- Centres a damper's eye in a wider fork and gives the eye something to turn on.
- Eye: bore 18 mm, width 24 mm, plain steel.
- Fork: two steel cheeks 56 mm apart. An M10 bolt through both, tightened to 40 N m, must clamp the fork solid while the eye stays free. The cheeks can be drawn together by 0.5 mm.
- The eye sits midway between the cheeks; take that middle as datum.
- The damper's spring seat, 48 mm across, starts 32 mm from the bolt's axis.
- Force across the eye: up to 2.4 kN, with small swinging movements.
- Open to water, grit and fertiliser, without regular greasing.
- Four eyes on each machine, 120 machines a year: 480 eyes.

A single sleeve with shoulders at both ends couldn't enter the eye, so two equal pieces go in from either side and meet in the middle. That makes 960 a year, turned and drilled from bar.

Each is 27.75 mm long. The pair measures 55.5 mm, and the bolt draws the fork onto it. The pin is 17.9 mm across and 13.25 mm long, to suit an eye lined with flanged bushes. It has 0.1 mm in their 18 mm bore, of which pressing them in takes about 0.035 mm, and 0.25 mm is left between each 1 mm flange and its shoulder. Beyond the pin a shoulder 2 mm higher keeps the eye central.

The surface can't be painted, because the bushes rub on it, so I use stainless steel 304. Each bush has 11 mm of its length inside the eye, so at 2.4 kN their pressure is only 2,400 / (22 x 18) = 6.1 MPa.

Low pressure alone doesn't keep an eye free, though. A bare steel bore on a 17.94 mm pin has neither grease nor a liner, and rust and grit can fill its 0.06 mm and seize it. So I ask whoever orders the dampers to have their eyes bored to 20 mm and lined from both sides with self-lubricating flanged polymer bushes, 18 x 20 x 12 mm. The spacers rely on them.

The bolt is the harder load. At 40 N m it pulls about 20 kN, and the chamfered inner end has 143 mm² to take it: 140 MPa, below the steel's yield of about 210.

The model, in build123d:

```python
"""Damper spacer."""

import math
from functools import cache
from build123d import *

BUSH_PLAY = 0.1  # in a bush, which pressing closes by 0.035
LEAD = 0.5
ARM_GAP = 56
SLEEVE_D = 18
BUSH_LIP = 1  # flange of the bushes that line the eye, 18 x 20 x 12
END_PLAY = 0.25
FORK_PLAY = 0.5  # each fork is so much wider than its sleeve, until its bolt draws it shut
PIVOT_BORE = 10.2
DAMPER_EYE_W = 24


def rounded_corners(points, closed):
    """For each corner: where its radius (second of the pair; negative, a chamfer) starts, passes and ends."""
    spots, out = [p[0] for p in points], []
    for k, (p, r) in enumerate(points):
        if not r or not closed and k in (0, len(points) - 1):
            out.append((p, None, p))
            continue
        u, v = (spots[k - 1] - p).normalized(), (spots[(k + 1) % len(spots)] - p).normalized()
        half = math.radians(u.get_angle(v)) / 2
        back = r / math.tan(half) if r > 0 else -r
        out.append((p + u * back, p + (u + v).normalized() * (r / math.sin(half) - r) if r > 0 else None, p + v * back))
    return out


def path(points, closed=False):
    corners, edges = rounded_corners(points, closed), []
    for k, (a, middle, b) in enumerate(corners):
        if (a - b).length > 1e-6:
            edges.append(Edge.make_line(a, b) if middle is None else Edge.make_three_point_arc(a, middle, b))
        following = corners[(k + 1) % len(corners)][0]
        if (closed or k < len(corners) - 1) and (following - b).length > 1e-6:
            edges.append(Edge.make_line(b, following))
    return Wire(edges)


def outline(points, plane=Plane.XY):
    """A sketch through (u, v) corners; a third number rounds that corner, or chamfers it if negative."""
    area = sum(a[0] * b[1] - a[1] * b[0] for a, b in zip(points, [*points[1:], points[0]]))
    return Face(path([(plane.from_local_coords(p[:2]), p[2] if len(p) > 2 else 0) for p in (points if area > 0 else points[::-1])], True))


def profile(points):
    """The half section (radius, z) of a turned piece."""
    return outline(points, Plane.XZ)


OUTER_SLEEVE_L = ARM_GAP - FORK_PLAY


@cache
def make_damper_spacer():
    """Two meet in each eye of a damper."""
    pin, shoulder = (SLEEVE_D - BUSH_PLAY) / 2, DAMPER_EYE_W / 2 + BUSH_LIP + END_PLAY
    with BuildPart() as spacer:
        revolve(profile([(PIVOT_BORE / 2, 0), (pin, 0, -LEAD), (pin, shoulder), (pin + 2, shoulder), (pin + 2, OUTER_SLEEVE_L / 2, -1),
                         (PIVOT_BORE / 2, OUTER_SLEEVE_L / 2)]))
    return spacer.part


result = make_damper_spacer()
```
